A racing quadcopter has openings in the underside of its base plate, and I need a removable cover to keep grass and stones out of them. Take the craft's centre on that flat underside as datum, with y to the rear.

- Openings: 14 mm wide from y = -38 to 2; 16 mm wide from y = 48 to 56; a 3.5 mm switch hole at (8, 9.5).
- M2 threads in the plate: (±10.4, -34) and (±10.4, 31).
- Flush screw heads, 4.5 mm across, that must stay reachable with the cover on: (±17, -12), (±17, 9), (±22.5, -29) and (±9.5, 66).
- A nose reinforcement on the same face reaches back to y = -54.

The floor is 24 mm below. The cover carries no load beyond knocks from the ground. We build 10,000 a year, and cost matters.

This is a flat lid, so I cut it from flat sheet: 1.5 mm phenolic laminate, drilled and routed in one set-up. A moulding tool would buy nothing here.

It is 27 mm wide and runs from y = -42 to 60, which overlaps the openings by 4 mm at the ends and at least 3.7 mm at the sides. The width is set by the screws that must stay reachable. The nearest heads begin at x = 14.75, and the panel's edge lies at 13.5. At the rear it stops 3.75 mm short of the next pair.

Four 2.2 mm holes match the threads and leave 2 mm of sheet outside them. The corners have a 5 mm radius, so they don't catch in grass.

The last 29 mm behind the rear screws is held only by the panel's own stiffness. That is enough against grass, but the panel does not seal against water.

The part in build123d (millimetres):

```python
"""Access panel. z = 0 is its lower face; the plate's underside, the brief's datum, lies at z = 1.5."""

from build123d import *

M2_CLEAR = 2.2
SIDES = (-1, 1)
PANEL_T, PANEL_W, PANEL_Y = 1.5, 27, (-42, 60)
PANEL_SCREWS = [(s * 10.4, y) for y in (-34, 31) for s in SIDES]


def middle(span):
    return (span[0] + span[1]) / 2


def length(span):
    return span[1] - span[0]


with BuildPart() as panel:
    with BuildSketch():
        with Locations((0, middle(PANEL_Y))):
            RectangleRounded(PANEL_W, length(PANEL_Y), 5)
    extrude(amount=PANEL_T)
    with Locations(*PANEL_SCREWS):
        Hole(M2_CLEAR / 2)

result = panel.part
```
